Each corner of a rolling machine base needs an upright between its castor and the table. The base weighs 136 kg fully loaded, shared by four uprights; that is 1,200 uprights a year.

Datum: lower end, z up.
- Castor: M8 stem, 16 mm long, in the middle of the lower end.
- Table's underside at z = 700. It is screwed to the beams, not to this part.
- Beams: 40 x 40 slotted profile, square against two adjacent faces, centred at z = 45 and 680. Each has an M8 thread in the middle of its end. The joint must be tightened from outside with a 5 mm hex key and show no bracket.
- Side panels: M8 screws at z = 120 and 600, in the middle of an outer face.
- Section no larger than 45 x 45.

A standard 40 x 40 profile with 8 mm slots gives this upright its panel fixings for nothing: slot nuts go anywhere along it. It is sawn to 700 mm, then drilled and tapped, so it needs no tooling.

The beams are joined without brackets. A button-head M8 screw sits in each beam's end, and its head slides into the upright's slot. To tighten it, a 7 mm hole runs across the profile at each joint, from the opposite face to the slot. The 5 mm key, 5.8 mm over its corners, passes through. There are four such holes, in two directions, at 45 and 680 mm.

The profile's centre hole is tapped M8 at the lower end, 20 mm deep for the castor's 16 mm stem. The upper end stays plain, because the beams hold the table.

Each upright carries 136 × 9.81 / 4 = 334 N, so strength doesn't decide the section; the slots do.

The part in CadQuery (millimetres):

```python
"""Leg."""

import cadquery as cq

TABLE_Z = 850
DECK_T = 10
BEAM_W = 40
CASTOR_H, LOW_BEAM_Z = 140, 185
GROOVE_MOUTH, GROOVE_LIP, GROOVE_W, GROOVE_DEEP, PORT_D = 8.2, 4, 20, 12.5, 6.75  # 40 series, slot 8
LEG_L = TABLE_Z - DECK_T - CASTOR_H
BEAM_ZS = (LOW_BEAM_Z, TABLE_Z - DECK_T - BEAM_W / 2)


def profile_section(wide, length):
    """A slotted profile of the 40 series."""
    half = [(0, GROOVE_MOUTH / 2), (-GROOVE_LIP, GROOVE_MOUTH / 2), (-GROOVE_LIP, GROOVE_W / 2), (-GROOVE_LIP - 3, GROOVE_W / 2),
            (-GROOVE_DEEP, 4.5)]
    groove = (
        cq.Workplane("XY")
        .polyline(half + [(x, -y) for x, y in reversed(half)])
        .close()
        .extrude(length)
        .translate((wide / 2, 0, 0))
    )
    corners = (
        cq.Workplane("XY")
        .rarray(wide - 10, wide - 10, 2, 2)
        .rect(5.5, 5.5)
        .extrude(length)
        .edges("|Z")
        .fillet(1)
    )
    body = cq.Workplane("XY").rect(wide, wide).extrude(length).edges("|Z").fillet(3).cut(corners)
    for n in range(4):
        body = body.cut(groove.rotate((0, 0, 0), (0, 0, 1), 90 * n))
    return body.cut(cq.Workplane("XY").circle(PORT_D / 2).extrude(length))


profile = profile_section(BEAM_W, LEG_L)
profile = profile.cut(cq.Workplane("XY").circle(8 / 2).extrude(20))

for plane in ("YZ", "XZ"):
    profile = profile.cut(
        cq.Workplane(plane)
        .pushPoints([(0, z - CASTOR_H) for z in BEAM_ZS])
        .circle(7 / 2)
        .extrude(BEAM_W / 2, both=True)
    )

result = profile
```
